- Job: surrounds the four propellers of a small camera drone, guides their air and takes knocks from walls.
- Datum: craft centre, x forward, z = 0 at the feet of the posts above.
- Propellers: 76 mm, centred at (±50, ±50), blades' mid-plane at z = −2.5 to −4.5.
- Posts: 5 mm across, feet chamfered by 0.15 mm, tapped M2.5, 5 mm of screw wanted in each, at (83.7, ±14.7), (0, ±34.3), (−71.6, ±7.3) and (45.4, 0). Soft sleeves surround the side and tail posts from z = 1 up.
- A belly plate lies against z = −15. It is held at (0, ±34.3), (45.4, 0) and (−37.2, 0); no post stands over the last.
- A carrier 37.6 mm square, corners 6.6 mm in radius, passes through the centre.
- Load: 50 N from any side, without lasting damage or touching a blade; 140 N of clamping at each post.
- Room: 220 x 220 mm.
- 2,000 a year.

This piece must bend and spring back, so it is polycarbonate. At 2,000 a year a two-plate mould pays, and makes all four rings at once.

The bores are 82 mm, which leaves 3 mm round each propeller for the rings to give. A flat ring would be floppy, so each is a channel: a 1.5 mm duct wall that flares into a lip, and a bumper with a 1.8 mm skirt, its edge 6.6 mm outside the bore, tied by 1 mm ribs. The bumpers join at the waists into one outline, 195 mm square. The mould parts along the bumper's widest line, and the skirts taper by 1 degree below it. The 24 ribs are 3.8 mm deep, and with straight sides would drag in the mould. They taper by 1 degree a side too, which leaves them 0.87 mm thick at their lower edge.

Bosses at the nose and tail are 7 mm long, so M2.5 x 12 screws enter the posts by 5 mm. Those that carry the belly plate are 15 mm. The boss without a post has a 2.15 mm bore for a thread-forming screw. Sockets 1 mm high find the feet of the side and tail posts. A clamp of 140 N on the smallest boss face, 10.9 mm², gives 13 MPa.

CAD program (CadQuery, mm):

```python
"""Guard."""

import math
import cadquery as cq

MOTOR_PITCH = 100                       # side of the motor square, for 76 mm propellers
MOTOR = MOTOR_PITCH / 2
NOSE_POST, SIDE_POST, TAIL_POST = (83.7, 14.7), (0, 34.3), (-71.6, 7.3)
CENTRE_POST, BELLY_BOSS = (45.4, 0), (-37.2, 0)    # a seventh post and a screw boss carry the belly plate's ends
DRAFT, LEAD_IN = 1, 0.3                 # on moulded walls, and at the mouths of sockets
SCREW_HOLE = 2.7
FORMING_HOLE = 2.15
POST_D = 5
SLEEVE_D = 7.6
PILOT_H, PILOT_BORE = 1, POST_D + 0.2                                   # sockets on the guard take the feet of the side and tail posts
LONG_BOSS, SHORT_BOSS = 15, 7                                           # the long ones carry the belly plate
BORE_R, RING_WALL, BELL_R, LIP_R, RIM_R = 41, 1.5, 4.8, 46, 47.6
RING_BOTTOM, RING_THROAT, RING_TOP, LIP_T = -7, -5.5, -1, 1.4
FLARE = (43.4, -3.3)                                                    # radius and height where the duct's outside runs straight to its lip
PARTING = RING_TOP - LIP_T / 2
BEAD_D, RIM_W, SKIRT_IN, SKIRT_T, SKIRT_BOTTOM = 2.8, 5.2, 0.7, 1.8, -6.5
INNER_SKIRT_T, INNER_SKIRT_ANGLE = 1.2, 28                              # under each waist; it ends before it closes on the ducts' walls
WAIST_AT = 81.3                                                         # the rim's outer edge between two rings
WAIST_R = (MOTOR ** 2 + (WAIST_AT - MOTOR) ** 2 - RIM_R ** 2) / (2 * (RIM_R - WAIST_AT + MOTOR))
WAIST_ANGLE = math.degrees(math.atan2(MOTOR, WAIST_AT + WAIST_R - MOTOR))
TIE_AT, TIE_W, TIE_H, TIE_L, TIE_TOP = 57.3, 2.4, 3.4, 18, -1.3
RIB_ANGLES, RIB_T = (-75, -50, -7, 0, 54, 75), 1
BOSS_D, BOSS_DRAFT = 5.8, 0.6
WEB_T, WEB_H, WEB_L, TAIL_WEB_L = 2, 5, 23, 7                           # webs from the bosses to the rings
NOSE_WEB_W = 4                                                          # joins a nose boss to the inner skirt


def both_sides(point):
    return [point, (point[0], -point[1])]


DECK_POSTS = both_sides(SIDE_POST) + both_sides(TAIL_POST)
CAGE_POSTS = both_sides(NOSE_POST) + [CENTRE_POST]
BOSSES = [(both_sides(NOSE_POST), SHORT_BOSS, SCREW_HOLE, False), (both_sides(TAIL_POST), SHORT_BOSS, SCREW_HOLE, True),
          (both_sides(SIDE_POST), LONG_BOSS, SCREW_HOLE, True), ([CENTRE_POST], LONG_BOSS, SCREW_HOLE, False), ([BELLY_BOSS], LONG_BOSS, FORMING_HOLE, False)]


def revolved(section, start=0, arc=360):
    """A section turned about the Z axis, from the angle start."""
    return section.revolve(arc, (0, 0, 0), (0, 1, 0)).rotate((0, 0, 0), (0, 0, 1), start)


def four_times(part):
    """The part and its copies at quarter turns about the origin."""
    result = part
    for turn in (90, 180, 270):
        result = result.union(part.rotate((0, 0, 0), (0, 0, 1), turn))
    return result


def rim_section(edge, way):
    """The bumper: a bead and a flange behind it. Its outer edge lies at radius edge and looks along way."""
    at = lambda inward, z: (edge - way * inward, z)
    neck = BEAD_D / 2 + math.sqrt((BEAD_D / 2) ** 2 - (LIP_T / 2) ** 2)
    end, top, under = RIM_W - LIP_T / 2, PARTING + LIP_T / 2, PARTING - LIP_T / 2
    return (
        cq.Workplane("XZ")
        .moveTo(*at(neck, under))
        .threePointArc(at(0, PARTING), at(neck, top))
        .lineTo(*at(end, top))
        .threePointArc(at(RIM_W, PARTING), at(end, under))
        .close()
    )


def skirt_section(edge, way, inward=SKIRT_IN, t=SKIRT_T):
    """A skirt under the bumper: how far in, how thick."""
    at = lambda inward, z: (edge - way * inward, z)
    lean = (PARTING - SKIRT_BOTTOM) * math.tan(math.radians(DRAFT))
    skirt = [at(inward, PARTING), at(inward + t, PARTING), at(inward + t - lean, SKIRT_BOTTOM), at(inward + lean, SKIRT_BOTTOM)]
    return cq.Workplane("XZ").polyline(skirt).close()


def ring_section():
    """The outside of a duct, filled to its axis: a wall that flares into a lip."""
    lean = (RING_THROAT - RING_BOTTOM) * math.tan(math.radians(DRAFT))
    wall, lip, under = BORE_R + RING_WALL, LIP_R - LIP_T / 2, RING_TOP - LIP_T
    return (
        cq.Workplane("XZ")
        .moveTo(0, RING_TOP)
        .lineTo(0, RING_BOTTOM)
        .lineTo(wall - lean, RING_BOTTOM)
        .lineTo(wall, RING_THROAT)
        .tangentArcPoint(FLARE, relative=False)
        .lineTo(lip, under)
        .threePointArc((LIP_R, PARTING), (lip, RING_TOP))
        .close()
    )


def bore_section():
    """The air in a duct: a short throat under a bell mouth."""
    lean = (RING_THROAT - RING_BOTTOM) * math.tan(math.radians(DRAFT))
    mouth = (BORE_R + BELL_R - math.sqrt(BELL_R ** 2 - (RING_TOP - RING_THROAT) ** 2), RING_TOP)
    return (
        cq.Workplane("XZ")
        .moveTo(0, RING_TOP)
        .lineTo(0, RING_BOTTOM)
        .lineTo(BORE_R - lean, RING_BOTTOM)
        .lineTo(BORE_R, RING_THROAT)
        .tangentArcPoint(mouth, relative=False)
        .close()
    )


def boss_section(length, hole, socket):
    """A screw boss, drafted both ways from the parting; its core pins meet half way. It may carry a socket for a post's foot."""
    slope = math.tan(math.radians(BOSS_DRAFT))
    mouth, outer, head, seat = hole / 2 + slope * length / 2, BOSS_D / 2, SLEEVE_D / 2, PILOT_BORE / 2
    shank = [(mouth, 0), (hole / 2, -length / 2), (mouth, -length), (outer - slope * (length + PARTING), -length)]
    plain = [(outer, PARTING), (outer + slope * PARTING, 0)]
    cup = [(outer, PARTING - 2), (head, PARTING), (head + slope * (PARTING - PILOT_H), PILOT_H), (seat + LEAD_IN, PILOT_H), (seat, PILOT_H - LEAD_IN), (seat, 0)]
    return cq.Workplane("XZ").polyline(shank + (cup if socket else plain)).close()


rim_start, rim_arc = -WAIST_ANGLE, 90 + 2 * WAIST_ANGLE
rim = revolved(rim_section(RIM_R, 1), rim_start, rim_arc).union(revolved(skirt_section(RIM_R, 1), rim_start, rim_arc))
duct = revolved(ring_section()).union(rim).translate((MOTOR, MOTOR, 0))

inner_skirt = skirt_section(WAIST_R, -1, RIM_W - INNER_SKIRT_T - LIP_T / 4, INNER_SKIRT_T)
bridge = (
    revolved(rim_section(WAIST_R, -1), 180 - WAIST_ANGLE, 2 * WAIST_ANGLE)
    .union(revolved(skirt_section(WAIST_R, -1), 180 - WAIST_ANGLE, 2 * WAIST_ANGLE))
    .union(revolved(inner_skirt, 180 - INNER_SKIRT_ANGLE, 2 * INNER_SKIRT_ANGLE))
    .translate((WAIST_AT + WAIST_R, 0, 0))
)
bore = revolved(bore_section()).translate((MOTOR, MOTOR, 0))

guard = four_times(duct).union(four_times(bridge))

# ribs between wall and skirt
rib_places = []
for sx, sy in ((1, 1), (1, -1), (-1, 1), (-1, -1)):
    for angle in RIB_ANGLES:
        heading = math.degrees(math.atan2(sy * math.sin(math.radians(45 + angle)), sx * math.cos(math.radians(45 + angle))))
        rib_places.append(cq.Location((sx * MOTOR, sy * MOTOR, 0), (0, 0, 1), heading) * cq.Location((BORE_R + RING_WALL / 2, 0, 0)))
ribs = (
    cq.Workplane("XY", origin=(0, 0, PARTING))
    .pushPoints(rib_places)
    .rect(RIM_R - SKIRT_IN - BORE_R - (SKIRT_T + RING_WALL) / 2, RIB_T, centered=(False, True))
    .extrude(RING_THROAT - PARTING, taper=DRAFT)
)
guard = guard.union(ribs)

tie_plane = cq.Workplane("XY", origin=(0, 0, TIE_TOP))
ties = tie_plane.polarArray(TIE_AT, 0, 360, 4).rect(TIE_W, TIE_L).extrude(-TIE_H, taper=DRAFT)
guard = guard.union(ties)

webs = [
    (both_sides(SIDE_POST), WEB_L, WEB_T),
    ([CENTRE_POST, BELLY_BOSS], WEB_T, WEB_L),
    # to the rear ring and to the bumper
    ([(x, y + math.copysign(TAIL_WEB_L / 2, y)) for x, y in both_sides(TAIL_POST)], WEB_T, TAIL_WEB_L),
    ([(x - TAIL_WEB_L / 2, y) for x, y in both_sides(TAIL_POST)], TAIL_WEB_L, WEB_T),
]
for places, length, width in webs:
    web = cq.Workplane("XY", origin=(0, 0, TIE_TOP)).pushPoints(places).rect(length, width).extrude(-WEB_H, taper=DRAFT)
    guard = guard.union(web)

# square to the inner skirt
nose_places = [
    cq.Location((x, y, 0), (0, 0, 1), math.degrees(math.atan2(y, x - WAIST_AT - WAIST_R))) * cq.Location((BOSS_D / 2, 0, 0))
    for x, y in both_sides(NOSE_POST)
]
nose_webs = (
    cq.Workplane("XY", origin=(0, 0, PARTING))
    .pushPoints(nose_places)
    .rect(WEB_T, NOSE_WEB_W)
    .extrude(SKIRT_BOTTOM - PARTING, taper=DRAFT)
)
guard = guard.union(nose_webs)

guard = guard.cut(four_times(bore))
holes = (
    cq.Workplane("XY", origin=(0, 0, -LONG_BOSS))
    .pushPoints(DECK_POSTS + CAGE_POSTS + [BELLY_BOSS])
    .circle(SCREW_HOLE / 2 + 0.3)
    .extrude(2 * LONG_BOSS)
)
guard = guard.cut(holes)

for places, *sizes in BOSSES:
    boss = revolved(boss_section(*sizes))
    for x, y in places:
        guard = guard.union(boss.translate((x, y, 0)))

result = guard
```
